Needed: a seat for the buffers that end a lift carriage's travel, two at the top and two at the bottom.

Each seat is fixed to the face of an aluminium upright, 30 mm wide and 30 deep. Measured along the upright from the plane on which the buffer stands, and away from the buffer, the upright has 6.6 mm cross holes at 12 and 31. The M6 bolts in them come from behind and reach 8.4 mm out of the face. The buffer is 25 in diameter, has an M6 stud 10 long, and stands with its axis 19 from the upright's face. The carriage's side plate passes 46 from that face.

If the drive overruns at its peak, one buffer presses with 1,600 N along the upright. The seat mustn't creep along the slot. Make 400 a year.

An L does the whole job, so the bracket is a 25 mm length of 40 x 40 x 6 angle in S355 steel, sawn, drilled, tapped and zinc plated. The width matches the buffer. The 40 mm leg stays 6 mm clear of the passing plate.

One leg lies on the upright with M6 threads at 12 and 31 mm from the heel. The bolts pass right through the upright, so the bracket can't slide as one held by slot nuts could. The other leg has an M6 thread at 19 mm for the buffer's stud. Six millimetres of steel hold a full M6 thread, so no loose nuts are needed behind either leg.

The standing leg bends where it leaves the other: 1,600 N x 13 mm / (25 x 6² / 6) = 139 MPa, against a yield of 355.

The leg on the upright has the harder task. The load tries to lift the heel, and bends this leg across its first thread: 1,600 N x 16 mm / ((25 - 6) x 6² / 6) = 225 MPa. Compression adds 1,600 N / (19 x 6 mm²) = 14 MPa, which makes 239. Common S235 yields at 235, so a bracket of it may bend at a full overrun. That is why the angle is S355: its yield of 355 is nearly 1.5 times the stress.

CAD program (CadQuery, mm):

```python
"""Buffer bracket, of S355 angle. The leg along x is bolted through the upright; the buffer stands on the other."""

import cadquery as cq

BUFFER_D = 25
BUFFER_OUT = 19
BRACKET_LEG, BRACKET_T, BRACKET_BOLTS = 40, 6, (12, 31)  # from the heel of a buffer's bracket

bracket = (
    cq.Workplane("XY")
    .polyline([
        (0, 0),
        (BRACKET_LEG, 0),
        (BRACKET_LEG, BRACKET_T),
        (BRACKET_T, BRACKET_T),
        (BRACKET_T, BRACKET_LEG),
        (0, BRACKET_LEG),
    ])
    .close()
    .extrude(BUFFER_D / 2, both=True)
)
bolts = cq.Workplane("XZ").pushPoints([(x, 0) for x in BRACKET_BOLTS]).circle(6 / 2).extrude(-BRACKET_T)
buffer_hole = cq.Workplane("YZ").center(BUFFER_OUT, 0).circle(6 / 2).extrude(BRACKET_T)

result = bracket.cut(bolts).cut(buffer_hole)
```
